- In a slide stainer, a carton with three 400 mL reagent bottles stands directly in front of the mains parts. This part screens these from spills, methanol included, and must be earthed.
- Datum in mm: x rearward from the machine's front, y left from its middle, z up from the bench.
- Inside it a weighing tray, x 306 to 381 and y ±179, must move freely. The carton, 300 long about y 0, is lifted in and out by its ends.
- Behind it the power supply begins at x 390.
- In front a separate wall, y ±190, ends at x 304.
- Below: chassis floor z 36, M3 threads at (377,±160). The lead of the tray's load cell crosses the floor under this part's right side, near x 330.
- Above: the housing's opening, x 305 to 386 and y ±188. The housing's underside rises from z 194.7 at the front of the opening to 199 at the back.
- An earth lead with an M4 ring arrives behind, at y −50, z 150.
- 1,000 a year.

Between the tray at x 381 and the supply at x 390 there is 9 mm for a barrier. A 2 mm sheet at x 386 to 388 leaves the tray 5 mm and the supply 2 mm. Aluminium 5052 stands methanol and conducts, so one hole for an M4 stud is enough to earth it. It is laser cut and bent.

The sheet forms a U round the back and both ends of the carton, with inner faces at y ±188, in line with the housing's opening. This leaves 38 mm at each end of the carton for the hands and 9 mm beside the tray. The ends stop 0.5 mm short of the front wall.

The sides reach z 194 and the back z 198. The back ends 1 mm below the housing. At the sides the gap grows from 0.7 mm in front to 5 mm behind, so splashes there are to be tested.

At the bottom the back turns forward as a 17 mm foot, which is screwed to the chassis at two places. It lies under the tray without touching it.

The sides, and the back beyond the foot's ends at y ±180, reach down to z 36.5. If they began at z 42 to let the load cell's lead through, a spill that reaches the floor could also run through the 6 mm gap to the mains parts. The lead has its own opening instead, in the right side from x 315 to 345 and up to z 42. A 2 mm slit at each end of the foot frees its bend.

Neutral-cure silicone sealant fills the 0.5 mm joint under these edges, the two slits and the opening round the lead. The foot, held by only two screws 320 mm apart, is bedded in the same. A whole bottle, 400 mL on a floor of 82 x 376 mm, would stand 13 mm deep, so the sealant also runs 20 mm up the 0.5 mm gaps at the front wall.

The front wall leaves a 6 mm gap too, under its ends from y ±170 to ±190. Its designer is asked to bring these down to z 36.5 and to bed that wall's foot and ends in the same sealant. Until that is done, a spill can still run out there and round the sides to the mains parts.

CAD program (OpenSCAD, mm):

```openscad
// Pack well.

$fn = 96;

HINGE_Z = 200;
T = 2;      // sheet thickness
BASE = 36;  // top of the chassis
WELL_FRONT = 304;
WELL_BACK = 386;
WELL_HALF = 188;
FLOOR_SCREWS = [for (y = [-160, 160]) [WELL_BACK - 9, y]];
CLEAR = 3.4;  // clearance for M3
WELL_STUD = [-50, 150];
SEAM = 0.5;         // joint under the walls, filled with sealant
OPENING = 6;        // height of the cuts for floor flange and lead
LEAD = [315, 345];  // here the load cell's lead passes the right side
eps = 0.01;

front = WELL_FRONT + 0.5;
back = WELL_BACK + T;  // outer faces of the sheet
side = WELL_HALF + T;

module box(low, high) {
    translate(low) square(high - low);
}

// Sheet along the inside of a rectangle, bent at an inside radius of one thickness.
// The rectangle runs on past its left and top edges by open, which leaves those sides open.
module folded(low, high, open) {
    outer_low = low - [open.x, 0];
    outer_high = high + [0, open.y];
    intersection() {
        box(low, high);
        difference() {
            offset(r = 2 * T) offset(delta = -2 * T) box(outer_low, outer_high);
            offset(r = T) offset(delta = -2 * T) box(outer_low, outer_high);
        }
    }
}

difference() {
    union() {
        // back and side walls
        difference() {
            translate([0, 0, BASE + SEAM])
                linear_extrude(height = 158 - SEAM)
                    folded([front, -side], [back, side], [10, 0]);

            // room for the floor flange, with a slit at each end of its bend
            translate([WELL_BACK - eps, -180 - T, BASE])
                cube([T + 2 * eps, 2 * (180 + T), OPENING]);

            // opening for the lead, sealed round it
            translate([LEAD[0], -side - eps, BASE])
                cube([LEAD[1] - LEAD[0], T + 2 * eps, OPENING]);
        }

        // floor flange and back wall
        translate([0, 180, 0])
            rotate([90, 0, 0])
                linear_extrude(height = 2 * 180)
                    folded([WELL_BACK - 15, BASE], [back, HINGE_Z - 2], [10, 10]);
    }

    for (point = FLOOR_SCREWS)
        translate([point.x, point.y, BASE - eps])
            cylinder(d = CLEAR, h = T + 2 * eps);

    translate([WELL_BACK - eps, WELL_STUD.x, WELL_STUD.y])
        rotate([90, 0, 90])
            cylinder(d = 4, h = T + 2 * eps);
}
```
